Side sheet of an arc chute. Two of them hold the chute's steel plates and keep the arc of one 480 V pole away from the next. One shape serves both sides.

Datum: the switch blade's pivot axis. Distances run from it toward the jaw.

- Plates: 15 mm wide between the sheets, with tabs of 8 × 1.52 mm at each side. Five lie radially, from 43 to 64 mm, at 14°, 20°, 26°, 32° and 38° above the closed blade; their tabs are centred at 58 mm. A sixth lies flat, its tab at 62 mm and 15.3 mm below the axis.
- Base: the pair stands in a seat 18.2 mm wide and 1.5 mm deep, its floor 18 mm below the axis. The sixth plate is screwed down.
- A wall on the base fills the space from 33 to 36.5 mm and rises to 9 mm above the axis.
- Room: up to 70 mm from the axis, and 52.5 mm above it. Toward the axis, a fork that moves the blades sweeps out to 27 mm, from 25 mm above the axis upward.
- 18,000 a year.

The sheet has to insulate beside an arc and position six plates. Vulcanised fibre stands up to arcing, and at 1.5 mm it can be blanked and pierced, slots included, with a matched punch and die. A steel-rule die is too coarse for the slots: it holds about ±0.25 mm, and the tabs have 0.1 mm of play. The outline's corners are rounded to 2 mm.

Two sheets and the 15 mm plates make 18 mm, which slides into the 18.2 mm seat, so the base keeps the chute in line with the blade. The seat is too shallow to keep it upright; the sixth plate does that, as it is screwed down.

Six slots of 8.1 × 1.62 mm take the tabs with 0.1 mm of play. They alone set the fan's angles. The tabs are staked on the outside.

The outline follows what it has to cover. The lower part runs from 37 to 69 mm and stops 0.5 mm short of the base's wall. Above that wall it steps forward to 30 mm, because the steepest plate's inner end comes to 34 mm from the axis. That leaves 3 mm to the moving fork. The top ends at 45.8 mm, 6.7 mm below the limit. The sheet is flat and its slots go straight through, so the same piece fits either side as it is.

The part in FreeCAD (millimetres):

```python
"""Cheek."""

import FreeCAD as App
import Part
from FreeCAD import Vector

G16 = 1.52
DECK = 15
BAR_T = 1.9
BAR_TOP = DECK + BAR_T
PIVOT_X = 186
PIVOT_Z = 33
JAW_X = PIVOT_X - 45
CHUTE_X = PIVOT_X - 68
FAN, FAN_R = (14, 20, 26, 32, 38), 52  # arc plates: angles and the radius of the notch's centre
TAB = 8
TAB_X = 6
CHEEK_T = 1.5
GUARD_X = JAW_X + 8.5


def plate_places():
    """The plates of a chute about the pivot: a fan round the blade's tip, and one that is screwed down as its foot."""
    out = App.Placement(Vector(FAN_R, 0, 0), App.Rotation())
    fan = [App.Placement(Vector(), App.Rotation(Vector(0, 1, 0), 180 + a)) * out for a in FAN]
    return fan + [App.Placement(Vector(CHUTE_X - PIVOT_X, 0, BAR_TOP + G16 / 2 - PIVOT_Z), App.Rotation())]


foot, front = DECK - PIVOT_Z, GUARD_X - 0.5 - PIVOT_X
points = [(-69, foot), (front, foot), (front, 10), (-30, 14), (-30, 42), (-46, 46), (-58, 36), (-69, 16)]
outline = Part.makePolygon([Vector(x, -CHEEK_T / 2, z) for x, z in points + points[:1]])
cheek = Part.Face(outline).extrude(Vector(0, CHEEK_T, 0))
corners = [e for e in cheek.Edges if abs(e.CenterOfMass.y) < 0.01]
cheek = cheek.makeFillet(2, corners)

# the slots run past both faces of the cheek
length, width, height = TAB + 0.1, 2 * CHEEK_T, G16 + 0.1
slot = Part.makeBox(length, width, height, Vector(TAB_X - length / 2, -width / 2, -height / 2))
cheek = cheek.cut([slot.transformed(place.toMatrix()) for place in plate_places()])

result = cheek
Part.show(result)
```
